It holds the round blade of a doner cutter on its spindle. Depths are from the blade's outer face.

- Blade: 2 mm thick, bore 10, pressed against a hub behind it.
- Spindle, of 304 stainless steel: its nose fills the bore and ends 0.5 deep. It has an M6 thread, 16 long, whose hand is still open.
- A loose-fitting 3 mm drive pin passes through the blade 9.5 mm off centre and ends 0.3 deep. It must not work its way out.
- Seen from the screw's side, the blade turns clockwise, at 3,000 rpm.
- Meat slides past: nothing may stand out more than 6 mm or have sharp edges.
- Staff take it out to change the blade, with a simple hand tool.
- Food contact and washing. 150 a year.

The blade turns clockwise, so its drag pulls the screw anticlockwise. That would loosen an ordinary thread, and I make this one left-handed.

It is turned from 304 bar. The spindle is of 304 too, and two such threads can gall and seize when they are screwed together dry, so this one gets a food-grade anti-seize paste at every blade change. The head is 24 mm across and 5 thick. The pin reaches 11 mm from the centre, so the head covers it and keeps it in. Because the spindle's nose ends below the blade's face, the head clamps the blade and not the nose. Its outer edge has a 1 mm chamfer for the meat to slide over.

The M6 shank is 14 mm long. A relief under the head, 4.6 mm across and 1.6 long, lets the thread run out so that the head seats flat. Two 3.2 mm holes, 16 mm apart, take a pin spanner; they go right through and can be rinsed. The meat slides past their rims too, and square ones would be sharp edges, so each has a 0.5 mm chamfer on the outer face.

CAD program (CadQuery, mm):

```python
"""Blade screw."""

import cadquery as cq

SIDES = (-1, 1)
BLADE_SCREW = [(0, -5), (11, -5), (12, -4), (12, 0), (3, 0), (3, 13.2), (2.2, 14), (0, 14)]  # M6 left-hand
BLADE_SCREW_GROOVES = [(2.3, 0, 1.6)]  # thread relief


def turned(profile, grooves=()):
    """Revolves a profile of (radius, z), and sinks grooves of (root radius, from, to) into it."""
    body = cq.Workplane("XZ").polyline(profile).close().revolve(360, (0, 0, 0), (0, 1, 0))
    for root, z0, z1 in grooves:
        ring = [(root, z0), (root + 10, z0), (root + 10, z1), (root, z1)]
        body = body.cut(cq.Workplane("XZ").polyline(ring).close().revolve(360, (0, 0, 0), (0, 1, 0)))
    return body


pin_holes = (
    cq.Workplane("XY", origin=(0, 0, BLADE_SCREW[0][1]))
    .pushPoints([(0, i * 8) for i in SIDES])
    .circle(3.2 / 2)
    .extrude(-BLADE_SCREW[0][1])
)

screw = (
    turned(BLADE_SCREW, BLADE_SCREW_GROOVES)
    .cut(pin_holes)  # for a pin spanner
    .faces("<Z")
    .edges(cq.selectors.RadiusNthSelector(0))
    .chamfer(0.5)  # no sharp rims where the meat slides past
)

result = screw
```
